The forearm of a robot arm is three carbon tubes. At their front end they need a standard face to which hands and tools are screwed.

- Tool side: ISO 9409-1-31.5-4-M5. That is a 20 mm pilot bore, four M5 on a 31.5 mm circle at 45°, and a 5 mm dowel on that circle at 90°. Tool screws reach 7 mm in.
- Arm side: three tubes, 12 mm outside and 9 inside, on a 54 mm circle at 60, 180 and 300°, parallel to the axis. They are free over about 160 mm.
- The hand weighs 0.8 kg and holds 1 kg, 174 mm in front of the face. A door adds 20 N there, from any side.
- Twist from the roll drive: 15 N m, with peaks of 39.
- Keep it light, as it hangs at the end of the arm. Two a year.

A round flange wide enough for the tubes would be mostly idle metal. I mill a trefoil from 6061 plate instead: a 48 mm disc with three 17 mm lobes, one round each tube.

The tubes are bonded into blind sockets, 12.2 mm wide, which leaves 0.1 mm for the glue. The sockets are 14 mm deep in a 16 mm flange; the 2 mm floor keeps the tool face whole. The M5 threads are 10 mm deep and the dowel's hole 6. Between thread and socket there is still 3.9 mm of metal.

The bore goes right through, which saves weight. The tool face is cut last, from the same set-up as its pilot and holes.

The door's 20 N is only 3.5 N m at the face. Twist is worse: at 39 N m each tube pushes sideways with 39 / (3 × 0.027) = 480 N and levers in its socket. That bond must be tested before the peak is allowed.

The part in CadQuery (millimetres):

```python
"""Wrist flange."""

import math
import cadquery as cq

PITCH = {2: 0.4, 2.5: 0.45, 3: 0.5, 4: 0.7, 5: 0.8, 6: 1, 8: 1.25}

GLUE = 0.1
OUT_BOLT_R = 15.75
OUT_PILOT_R = 10
ROD_R = 6
FLANGE_T = 16
FLANGE_R = 24
LOBE_R = 8.5
ROD_DEPTH = 14
ROD_CIRCLE = dict(radius=27, startAngle=60, angle=360, count=3)
TOOL_BOLTS = dict(radius=OUT_BOLT_R, startAngle=45, angle=360, count=4)  # ISO 9409-1-31.5-4-M5
TOOL_DOWEL = (0, OUT_BOLT_R)


def trefoil():
    lobes = cq.Workplane("XY").polarArray(**ROD_CIRCLE).circle(LOBE_R).extrude(-FLANGE_T)
    return (
        cq.Workplane("XY")
        .circle(FLANGE_R)
        .extrude(-FLANGE_T)
        .union(lobes)
        .edges("|Z")
        .filter(lambda e: abs(math.hypot(e.Center().x, e.Center().y) - FLANGE_R) < 0.01 and abs(e.Center().y) > 0.01)
        .fillet(6)
    )


top = cq.Workplane("XY")
bottom = cq.Workplane("XY", origin=(0, 0, -FLANGE_T))

flange = (
    trefoil()
    .copyWorkplane(top)
    .circle(OUT_PILOT_R)
    .cutBlind(-FLANGE_T)
    .faces(">Z")
    .edges("%CIRCLE")
    .filter(lambda e: abs(e.radius() - OUT_PILOT_R) < 0.01)
    .chamfer(0.5)
)

flange = (
    flange.copyWorkplane(top)
    .polarArray(**TOOL_BOLTS)
    .circle(5 / 2)
    .cutBlind(-10)
    .polarArray(**TOOL_BOLTS)
    .circle((5 - PITCH[5]) / 2)
    .cutBlind(-(10 + 2 * PITCH[5]))
    .pushPoints([TOOL_DOWEL])
    .circle(5 / 2)
    .cutBlind(-6)
    .copyWorkplane(bottom)
    .polarArray(**ROD_CIRCLE)
    .circle(ROD_R + GLUE)
    .cutBlind(ROD_DEPTH)
)

result = flange
```
